A moulded handle needs a core to hold it to the cup of a hand press. Measure from the cup's axis (x outward) and the table (z up).

- Weld to a curved plate of 50 mm outside radius, between z = 65.6 and 93.8. It is 36 mm wide at z = 89, 30 mm at z = 76 and 18 mm at z = 68.5.
- Fit inside a grip with its underside at z = 63. Its outside is 39 mm wide and 28 mm tall at x = 66, and 31 mm wide and 21 mm tall at x = 116. The grip needs walls of its own.
- Let the handle be pushed on from its free end and sit without play.
- Take an M4 screw from below at x = 73, which only keeps the handle on.
- Bear 184 N upward on the handle at x = 152.
- Hold no wash water.
- Yearly need: 100,000.

At the plate the load makes 184 N × 102 mm = 18.8 N m, and it falls away outward. A trough that tapers the same way suits both the load and the fit, because a tapering socket wedges tight on it.

It is 304 strip, 1.5 mm thick, bent in a progressive die. The web is 16 mm wide and the flanges splay 23° to each side. They are about 25 mm wide at the plate and about 13 mm at the free end, x = 116. At the root the two flanges alone see about 80 MPa in plain bending; the corners by the weld see more.

The web stops 2 mm short of the plate, so the trough drains there. For the screw, a collar is extruded 1.4 mm above the web and tapped, which gives 2.9 mm of M4 thread, about four turns, without a nut.

The part in FreeCAD (millimetres):

```python
"""Handle bracket. The origin is on the plate's face, level with the web's underside: x = 50, z = 66.7 on the press. Here x runs outward along the web, which rises 1.3° on the press."""

import FreeCAD as App
import Part
from FreeCAD import Vector
from math import cos, radians, sin, sqrt, tan

CUP_R = 47.5
SADDLE_T = 2.5
SADDLE_R = CUP_R + SADDLE_T
TANG_T, TANG_HALF, TANG_SPLAY, TANG_TILT = 1.5, 8, 23, 1.3
TANG_FACE = App.Placement(Vector(SADDLE_R, 0, 66.7), App.Rotation(Vector(0, 1, 0), -TANG_TILT))
TANG_WEB = (2, 66)
TANG_EDGE = [(-6, 25.6), (16, 21.6), (110, 6)]  # along the web, width of a flange; the first and last points lie past the flange's ends and set its taper
SCREW_AT = 23
SCREW_D = 4
COLLAR_H = 1.4


def polar(centre, r, angle):
    return centre[0] + r * cos(radians(angle)), centre[1] + r * sin(radians(angle))


def both_sides(corners):
    """Corners of one half, and their mirror image."""
    return [*corners, *[(-u, v) for u, v in reversed(corners)]]


def outline(corners, radii):
    """A face in the XY plane, each corner rounded to its radius; 0 leaves it sharp."""
    points = [Vector(u, v, 0) for u, v in corners]
    bends = []
    for i, (p, r) in enumerate(zip(points, radii)):
        back = (points[i - 1] - p).normalize()
        ahead = (points[(i + 1) % len(points)] - p).normalize()
        half_angle = back.getAngle(ahead) / 2
        inward = (back + ahead).normalize()
        length = r / tan(half_angle)
        bends.append((p + back * length, p + inward * (r / sin(half_angle) - r), p + ahead * length))

    edges = []
    for i, r in enumerate(radii):
        edges.append(Part.LineSegment(bends[i - 1][2], bends[i][0]).toShape())
        if r:
            edges.append(Part.Arc(*bends[i]).toShape())
    return Part.Face(Part.Wire(edges))


def flange_plane(half, splay):
    return App.Placement(Vector(0, half, 0), App.Rotation(Vector(1, 0, 0), 90 - splay))


def bend_end(t, splay=0):
    """How far up a flange its bend reaches."""
    return 2 * t * tan(radians(45 - splay / 2))


def channel(side, web, half, t, splay=0):
    """A bent channel along x, open upward. side: the outline of a flange; web: from and to."""
    left = side.extrude(Vector(0, 0, t))
    left.Placement = flange_plane(half, splay)
    right = side.extrude(Vector(0, 0, -t))
    right.Placement = flange_plane(-half, -splay)

    top = polar((half, 0), bend_end(t, splay) + 0.5, 90 - splay)
    corners = both_sides([(half, 0), top, polar(top, t, 180 - splay), (half - bend_end(t, splay) / 2, t)])
    # t inside of the bends, 2 * t outside
    profile = outline(corners, [2 * t, 0, 0, t, t, 0, 0, 2 * t])
    trough = profile.extrude(Vector(0, 0, web[1] - web[0]))
    trough.Placement = App.Placement(
        Vector(web[0], 0, 0),
        App.Rotation(Vector(0, 1, 0), Vector(0, 0, 1), Vector(1, 0, 0)),
    )
    return trough.multiFuse([left, right])


def tang_side():
    """A flange of the handle bracket. Its end is cut to the saddle's curve; the web stops short, so that the trough drains."""
    def end(width):
        inside = TANG_FACE.multVec(flange_plane(TANG_HALF, TANG_SPLAY).multVec(Vector(0, width, TANG_T)))
        return sqrt(SADDLE_R ** 2 - inside.y ** 2) - inside.x

    def edge(x, a, b):
        return x, a[1] + (x - a[0]) * (b[1] - a[1]) / (b[0] - a[0])

    root, top = bend_end(TANG_T, TANG_SPLAY), TANG_EDGE[0][1] - 1
    corners = [(end(root), root), (TANG_WEB[1], root), edge(TANG_WEB[1], *TANG_EDGE[1:]), TANG_EDGE[1],
               edge(end(top), *TANG_EDGE[:2]), (end(top / 2), top / 2)]
    # the corner halfway up the end is rounded
    return outline(corners, [0, 0, 0, 0, 0, 100])


screw = Vector(SCREW_AT, 0, 0)
bracket = (
    channel(tang_side(), TANG_WEB, TANG_HALF, TANG_T, TANG_SPLAY)
    .fuse(Part.makeCylinder((SCREW_D + TANG_T) / 2, TANG_T + COLLAR_H, screw))
    .cut(Part.makeCylinder(SCREW_D / 2, TANG_T + COLLAR_H, screw))
    .removeSplitter()
)

result = bracket
Part.show(result)
```
